This cross member joins the two side frames of a 1 kg satellite at the bottom and carries one side of its board stack; two are needed a year, and every gram counts. Measure x outward from the satellite's centre, y along the member from its middle, and z from its underside: the frames' inner faces lie at y = ±43, with 2.7 mm screw holes at x = 37.5, z = 3.25; two M3 stack rods end in it at x = 42.865, y = ±40.005, and their spacers stand on it at z = 6.5. A side panel seats at x = 47 with M2 screws at y = ±31, z = 2.8, a bottom panel seats at z = 0 with M2 screws at x = 42.7, y = ±22, cables run inside x = 30, and launch pulls each rod with up to 50 N.

The rods stand only 3 mm from the frames, so their 50 N hardly bends the member. What matters is fitting all the threads into little metal. I mill it from 6061-T6, 6.5 mm high, with every hole tapped directly.

A frame screw in line with a rod would run into it. I put wide ends on the bar, 10 mm long and reaching in to x = 34.5, so that the M2.5 screws pass inboard with 2.6 mm of metal between the two threads. The rods get M3 threads through the full height.

Between the ends only the panel screws need metal, so the bar narrows to 6.5 mm. Left at the ends' 12.5 mm, it would weigh about 7 g more. The inside corners have a 1.5 mm radius, which an ordinary end mill leaves. Both panels' M2 threads go right through, so no hole traps chips or air.

The part in build123d (millimetres):

```python
"""Lower right rib."""

import math
from build123d import *

SEAT = 47
PLATE = 1.5
BOTTOM, TOP = 3.2, 109.5
DECK_H, DECK_BOARD = 5.8, 1.2
DECK_Z = TOP - PLATE - DECK_H
CLEAR = {1.6: 1.8, 2: 2.2, 2.5: 2.7, 3: 3.2}
BAR_H = 6.5
BAR_IN = 43
LOW_BAR, HIGH_BAR = BOTTOM + PLATE, DECK_Z - DECK_BOARD - BAR_H
RIB_IN, RIB_END_IN, RIB_END, RIB_R, RIB_SCREW = 40.5, 34.5, 10, 1.5, 37.5
NUT_POCKET = 6.4
NUT_SUNK = 3
SENSOR_WAY = 3
SIDE_SCREW, SIDE_SCREW_Z = 31, (7.5, HIGH_BAR + BAR_H / 2)
BOTTOM_SCREW = (42.7, 22)
SENSOR_Z = 6.7
DECK_SCREW = (44, 27.5)
ROD_X = 42.865
RODS_RIGHT = (-40.005, 40.005)


def span(x0, x1, y0, y1, **how):
    """A rectangle between two x and two y, in the open sketch."""
    with Locations(((x0 + x1) / 2, (y0 + y1) / 2)):
        return Rectangle(abs(x1 - x0), abs(y1 - y0), **how)


upper = False
rods = RODS_RIGHT
sensor_way = False

level = HIGH_BAR if upper else LOW_BAR
with BuildPart() as part:
    with BuildSketch() as plan:
        span(RIB_END_IN, SEAT, -BAR_IN, BAR_IN)
        span(RIB_END_IN, RIB_IN, RIB_END - BAR_IN, BAR_IN - RIB_END, mode=Mode.SUBTRACT)
        fillet([v for v in plan.vertices() if abs(v.X - RIB_IN) < 0.01], RIB_R)
    extrude(amount=BAR_H)
    with Locations(*[(ROD_X, y) for y in rods]):
        Hole((CLEAR[3] if upper else 3) / 2)  # M3 in the lower ribs
    if upper:
        with BuildSketch(Plane.XY.offset(BAR_H)):  # pockets of the stack's nuts
            for y in rods:
                with Locations((ROD_X, y)):
                    Circle(NUT_POCKET / 2)
                span(ROD_X - NUT_POCKET / 2, ROD_X + NUT_POCKET / 2, y, math.copysign(SEAT, y))
        extrude(amount=-NUT_SUNK, mode=Mode.SUBTRACT)
    x, y = DECK_SCREW if upper else BOTTOM_SCREW
    with Locations((x, y), (x, -y)):
        Hole(2 / 2)  # M2
    with Locations(Plane.XZ), Locations((RIB_SCREW, BAR_H / 2)):
        Hole(2.5 / 2, BAR_IN)  # M2.5, from both ends
    with Locations(Plane.YZ.offset(SEAT)):
        with Locations(*[(s * SIDE_SCREW, SIDE_SCREW_Z[upper] - level) for s in (1, -1)]):
            Hole(2 / 2, SEAT - RIB_IN)  # M2
    if sensor_way:
        with BuildSketch(Plane.YZ.offset(RIB_IN)):
            SlotCenterPoint((0, 0), (0, SENSOR_Z - level), SENSOR_WAY)
        extrude(amount=SEAT - RIB_IN, mode=Mode.SUBTRACT)

result = part.part
```
